In a small servo, this pinion drives the output wheel, the most heavily loaded mesh of the train. It turns on a fixed, greased steel pin of 1.8 mm.

From the pinion's lower end, the output wheel's teeth reach from −0.1 to 3.2 mm. That wheel is module 0.4 with a shift of −0.54, 13.1 mm over its tips, at 8.8 mm centres; the ratio is 2.67:1. Higher up, the pinion must carry the wheel that drives it: 10.7 mm across, 2.2 mm thick, with a ground 4.0 mm bore, and its lower face at 3.5. Stall brings 0.46 N·m from that wheel. Between the gear below and the bush above there is 5.9 mm.

We can hob from module 0.3 upward, but cannot grind bores under 3 mm. Plan for 50,000 a year.

At 0.46 N·m the teeth need a hard face and a tough root, so I choose 16MnCr5, turned, hobbed and case-hardened. Module 0.4 is within our hobs.

The ratio gives 12 teeth against 32. Unshifted, so few teeth would be undercut; a shift of +0.5 avoids that and thickens the root. It leaves 1.19 mm of steel between root and bore. The teeth are 3.5 mm long, so they cover the output wheel's face but for its lowest 0.1 mm, which leaves 3.2 mm in mesh, and their upper ends form the shoulder for the driving wheel.

That wheel is pressed on a spigot of 4.03 mm, 0.03 over its bore. The tooth roots lie on 4.2 mm, so hob and grinding wheel both clear. A 0.15 mm chamfer starts the press.

The bore is 1.82 mm, reamed before hardening because we cannot grind it, with a lead-in at the lower end. Total length is 5.7 mm, which leaves 0.1 at each end.

The model, in CadQuery:

```python
"""Third pinion. Case-hardened pinion of the last mesh, with the spigot for its wheel on top."""

import math
import cadquery as cq

LEAD_IN = 0.3
PRESSURE_ANGLE = 20
BACKLASH = 0.01  # off each tooth; the wheels' shifts give the rest
THIRD_PINION = dict(module=0.4, teeth=12, shift=0.5, tip_d=5.98)
GEAR_END_PLAY = 0.1
PIN_END_PLAY = 0.1
MIDDLE_PIN_LENGTH = 12.0
MIDDLE_BORE_D = 1.82
BUSH_LENGTH = 1.7
LOWER_BUSH_Z = 17.6
MIDDLE_PIN_Z = 17.8
SOCKET_TOP_Z = MIDDLE_PIN_Z + MIDDLE_PIN_LENGTH + PIN_END_PLAY
UPPER_BUSH_Z = SOCKET_TOP_Z - BUSH_LENGTH
FIRST_Z = LOWER_BUSH_Z + BUSH_LENGTH + GEAR_END_PLAY
FIRST_HEIGHT = 2.9
THIRD_Z = FIRST_Z + FIRST_HEIGHT + GEAR_END_PLAY
THIRD_FACE = 2.2
THIRD_WHEEL_Z = UPPER_BUSH_Z - GEAR_END_PLAY - THIRD_FACE
THIRD_PINION_FACE = THIRD_WHEEL_Z - THIRD_Z
THIRD_BORE_D, THIRD_PRESS, SPIGOT_CHAMFER = 4.0, 0.03, 0.15


def polar(radius, degrees):
    return radius * math.cos(math.radians(degrees)), radius * math.sin(math.radians(degrees))


def gear_outline(plane, module, teeth, shift, tip_d):
    """Involute teeth with fully rounded roots, the first centred on +x."""
    pressure = math.radians(PRESSURE_ANGLE)
    pitch_r = module * teeth / 2
    base_r, root_r, tip_r = pitch_r * math.cos(pressure), pitch_r - (1.25 - shift) * module, tip_d / 2
    thickness = module * (math.pi / 2 + 2 * shift * math.tan(pressure)) - BACKLASH

    def half_tooth(radius):
        roll = math.acos(min(1.0, base_r / radius))
        return math.degrees(thickness / (2 * pitch_r) + math.tan(pressure) - pressure - math.tan(roll) + roll)

    # The root is one arc that touches the root circle and blends into both flanks
    step, centre_r = 360 / teeth, root_r
    for _ in range(40):
        half_gap = math.radians(step / 2 - half_tooth(centre_r))
        centre_r = root_r + base_r * half_gap
    unwound = math.sqrt(max(centre_r ** 2 - base_r ** 2, 0)) - (centre_r - root_r)
    below_base = math.radians(step / 2 - half_tooth(base_r))
    blend_r = math.hypot(base_r, unwound) if unwound > 0 else root_r * math.cos(below_base) / (1 - math.sin(below_base))

    flank = [(r, half_tooth(r)) for r in (blend_r + (tip_r - blend_r) * k / 4 for k in range(5))]
    outline = cq.Workplane(plane).moveTo(*polar(*flank[-1]))
    for gap in range(teeth):
        at = gap * step
        falling = [polar(r, at + a) for r, a in reversed(flank)]
        rising = [polar(r, at + step - a) for r, a in flank]
        outline = (
            outline.spline(falling[1:], includeCurrent=True)
            .threePointArc(polar(root_r, at + step / 2), rising[0])
            .spline(rising[1:], includeCurrent=True)
            .threePointArc(polar(tip_r, at + step), polar(tip_r, at + step + flank[-1][1]))
        )
    return outline.close()


spigot_r, top = (THIRD_BORE_D + THIRD_PRESS) / 2, THIRD_PINION_FACE + THIRD_FACE
spigot = cq.Workplane("XY").circle(spigot_r).extrude(top).faces(">Z").edges().chamfer(SPIGOT_CHAMFER)
bore = cq.Workplane("XY").circle(MIDDLE_BORE_D / 2).extrude(top)
# The cone that opens the bore at z = 0
lead_in = cq.Workplane(obj=cq.Solid.makeCone(MIDDLE_BORE_D / 2 + LEAD_IN, MIDDLE_BORE_D / 2, LEAD_IN))

result = (
    gear_outline("XY", **THIRD_PINION)
    .extrude(THIRD_PINION_FACE)
    .union(spigot)
    .cut(bore)
    .cut(lead_in)
)
```
